We need the outer cover for the right wheel's gear train in a robot vacuum cleaner. It closes against a metal plate at z 2. Datum: wheel axis; x rearward, y down, z outward.

Gears to enclose, as axis, tip radius and outer end:
- motor pinion: (46, 4), 3.6, shaft to z 6.4
- first wheel: (31.8, 8.7), 12.4, z 5.6; its pinion ends at z 10.4
- second wheel: (20.4, −1.1), 12.4, z 9.8; its pinion, radius 5.7, ends at z 16.5
- output gear: (0, 0), 16.2, z 16.5.

Support the 2 mm pins of the first and second gears, which end at z 12 and 18, and the axle's outer bush, 9 × 4, from z 16.7. The bush carries about 50 N at peak. A 4 mm pivot pin passes at (59, −12), with room to z 9.2. Screws of 2.2 mm come at (−13.8, ±16.5), (46, 21.6) and (34.2, −16.7). The arm's upper stop strikes the cover above the axle; its lower stop, a rib of the chassis, strikes the wall behind the motor pinion at z 5 to 7.4. It holds grease and keeps hair out. Yearly need: 100,000.

The gears lie in three planes, so the cover steps outward in three levels, with floors at z 7.3, 10.6 and 16.7. One deep box would take room over the motor for nothing. The walls are 1.7 mm and stand 0.6 to 0.8 mm off the tips of the three large gears.

I mould it in PA6-GF30, which stays stiff under the bush and takes the knocks of both stops. All steps open toward the plate, so a plain two-part mould does it without slides. Inside corners at the floors have a 0.85 mm radius.

The bush presses into an 8.91 mm bore in a 13 mm boss. At 50 N the seat sees 50 / (9 × 4) = 1.4 MPa. The boss is closed by 1.5 mm at its end, so grease stays in and hair has no way through. The two gear pins end in blind 2.05 mm holes, which steady them without a second press fit. The pivot's boss runs out to z 9 with a 4.15 mm bore. Four ears, 2 mm thick, take the screws.

The part in build123d (millimetres):

```python
"""Right gear case. It is drawn with y up, like the left one, and mirrored at the end, so that y points down."""

import math
from build123d import *

DRAFT = 0.6
LEAD_IN = 0.3
TIGHT = 0.09
SMALL_CLEAR = 2.4
SMALL_BOSS = 4.6
ARM_MOTOR = (46, -4)
ARM_PIVOT = (59, 12)
FINE = 0.5
COARSE = 0.8
PINION_TEETH = 12
CLUSTER_TEETH = 48
OUTPUT_TEETH = 39
GEAR_PIN = 2
PLATE_T = 2
CASE_T = 1.7
CASE_DEPTHS = (7.3, 10.6, 16.7)
BUSH = (6, 9, 4)
PIVOT_D = 4
AID_POST_R = 38
AID_POST_ANGLE = 26


def polar(r, angle, centre=(0, 0)):
    return centre[0] + r * math.cos(math.radians(angle)), centre[1] + r * math.sin(math.radians(angle))


def bearing(a, b):
    return math.degrees(math.atan2(b[1] - a[1], b[0] - a[0]))


def outline(*corners):
    """A sketch through corners (x, y) or (x, y, radius)."""
    with BuildSketch() as sketch:
        Polygon(*[c[:2] for c in corners], align=None)
        for r in sorted({c[2] for c in corners if c[2:] and c[2]}):
            fillet([v for v in sketch.vertices() if any(c[2:] == (r,) and math.dist(c[:2], (v.X, v.Y)) < 1e-6 for c in corners)], r)
    return sketch.sketch


def discs(d, spots=((0, 0),)):
    with BuildSketch() as sketch, Locations(*spots):
        Circle(d / 2)
    return sketch.sketch


def hull(*circles):
    """The sketch that a band drawn round circles (centre, radius) encloses; they are listed anticlockwise."""
    pairs = list(zip(circles, circles[1:] + circles[:1]))
    normals = [bearing(a, b) - math.degrees(math.acos((ra - rb) / math.dist(a, b))) for (a, ra), (b, rb) in pairs]
    with BuildSketch() as sketch:
        with BuildLine():
            for ((a, ra), (b, rb)), into, out in zip(pairs, normals[-1:] + normals, normals):
                ThreePointArc(polar(ra, into, a), polar(ra, into + (out - into) % 360 / 2, a), polar(ra, out, a))
                Line(polar(ra, out, a), polar(rb, out, b))
        make_face()
    return sketch.sketch


def lugs(spots, centres, d=SMALL_BOSS + 0.6):
    """Screw lugs, each reaching toward a centre."""
    return [hull((spot, d / 2), (polar(5, bearing(spot, centre), spot), d / 2 + 0.9)) for spot, centre in zip(spots, centres)]


def prism(sketches, z0, z1, slope=DRAFT, on=Plane.XY):
    """Sketches extruded from z0 to z1; they narrow on the way by the draft, or widen if it is negative."""
    base, way, solids = on.offset(z0), on.z_dir * (z1 - z0), []
    for sketch in sketches if isinstance(sketches, list) else [sketches]:
        for face in sketch.faces():
            solid = Solid.extrude(face.moved(base.location), way)
            sides = [f for f in solid.faces() if abs(f.normal_at().dot(on.z_dir)) < 0.5]
            solids.append(solid.draft(sides, Plane(base.origin, z_dir=way), slope) if slope else solid)
    return solids


def pad(sketches, z0, z1, slope=DRAFT, on=Plane.XY):
    add(prism(sketches, z0, z1, slope, on))


def pocket(sketches, z0, z1, slope=DRAFT, on=Plane.XY):
    add(prism(sketches, z0, z1, slope, on), mode=Mode.SUBTRACT)


def turned(*profile):
    """A profile (r, z) or (r, z, corner radius) revolved about z."""
    return Solid.revolve(outline(*profile).face().moved(Plane.XZ.location), 360, Axis.Z)


def cores(spots, d, z0, z1, lead=LEAD_IN, on=Plane.XY, deep=8.5):
    """Holes that open at z0, with a lead-in chamfer; deep ones have draft."""
    taper = abs(z1 - z0) * math.tan(math.radians(DRAFT)) * (abs(z1 - z0) > deep)
    tool = turned((0, z0), (d / 2 + lead, z0), (d / 2, z0 + math.copysign(lead, z1 - z0)), (d / 2 - taper, z1), (0, z1))
    return [tool.moved(on.location * Pos(*spot)) for spot in spots]


def bore(*sizes, **more):
    add(cores(*sizes, **more), mode=Mode.SUBTRACT)


def corners(shape, *levels, way=1):
    """The sharp inside corners of a shape, all or those at these heights; with way = -1, its outside corners."""
    sides = {}
    for face in shape.faces():
        for edge in face.edges():
            sides.setdefault(edge, []).append(face.normal_at(edge @ 0.5))
    sharp = [edge for edge, normals in sides.items() if way * normals[0].cross(normals[-1]).dot(edge % 0.5) < -0.5]
    return ShapeList(edge for edge in sharp if not levels or any(abs((edge @ 0.3).Z - z) < 0.01 for z in levels))


FINE_SPAN = FINE * (PINION_TEETH + CLUSTER_TEETH) / 2
SECOND_AXIS = polar(COARSE * (PINION_TEETH + OUTPUT_TEETH) / 2, 3)
FIRST_AXIS = polar(FINE_SPAN, bearing(SECOND_AXIS, ARM_MOTOR) - math.degrees(math.acos(math.dist(SECOND_AXIS, ARM_MOTOR) / 2 / FINE_SPAN)), SECOND_AXIS)
AID_POST = polar(AID_POST_R, AID_POST_ANGLE)
ARM_SCREWS = [polar(21.5, 130), polar(21.5, 230), (46, -21.6), AID_POST]
OUTPUT_ROOM, CLUSTER_ROOM, MOTOR_ROOM = 17, 13, 11.5


def arm_outline(grow):
    return hull(((0, 0), OUTPUT_ROOM + grow), (FIRST_AXIS, CLUSTER_ROOM + grow), (ARM_MOTOR, MOTOR_ROOM + grow))


def arm_ears():
    return lugs(ARM_SCREWS, [(0, 0), (0, 0), ARM_MOTOR, SECOND_AXIS], 6.4)


side = -1

def steps(grow):
    return (arm_outline(grow), hull(((0, 0), OUTPUT_ROOM + grow), (FIRST_AXIS, CLUSTER_ROOM + grow), (SECOND_AXIS, CLUSTER_ROOM + grow)),
            hull(((0, 0), OUTPUT_ROOM + grow), (SECOND_AXIS, 6.6 + grow)))
with BuildPart() as part:
    for k, (plan, depth) in enumerate(zip(steps(CASE_T), CASE_DEPTHS)):
        pad(plan, PLATE_T, depth + CASE_T)
    pad(arm_ears(), PLATE_T, PLATE_T + 2, 0)
    pad(hull((ARM_MOTOR, 7), (ARM_PIVOT, 4.2)) - discs(2 * MOTOR_ROOM + 1, [ARM_MOTOR]), PLATE_T, PLATE_T + 2.5, 0)
    pad(discs(8, [ARM_PIVOT]), PLATE_T, 9)
    pad(discs(13), CASE_DEPTHS[2], CASE_DEPTHS[2] + BUSH[2] + 1.5)
    pad(discs(5, [FIRST_AXIS]), CASE_DEPTHS[1], CASE_DEPTHS[1] + 3, 0)
    pad(discs(5, [SECOND_AXIS]), CASE_DEPTHS[2], CASE_DEPTHS[2] + 3, 0)
    for plan, depth in zip(steps(0), CASE_DEPTHS):
        pocket(plan, PLATE_T, depth)
        fillet(corners(part.part, depth), CASE_T / 2)
    bore([(0, 0)], BUSH[1] - TIGHT, CASE_DEPTHS[2], CASE_DEPTHS[2] + BUSH[2])
    bore([FIRST_AXIS], GEAR_PIN + 0.05, CASE_DEPTHS[1], 12.3)
    bore([SECOND_AXIS], GEAR_PIN + 0.05, CASE_DEPTHS[2], 18.3)
    bore([ARM_PIVOT], PIVOT_D + 0.15, 9, PLATE_T)
    pocket(discs(SMALL_CLEAR, ARM_SCREWS), PLATE_T, PLATE_T + 2, 0)
    if side < 0:
        mirror(about=Plane.XZ, mode=Mode.REPLACE)

result = part.part
```
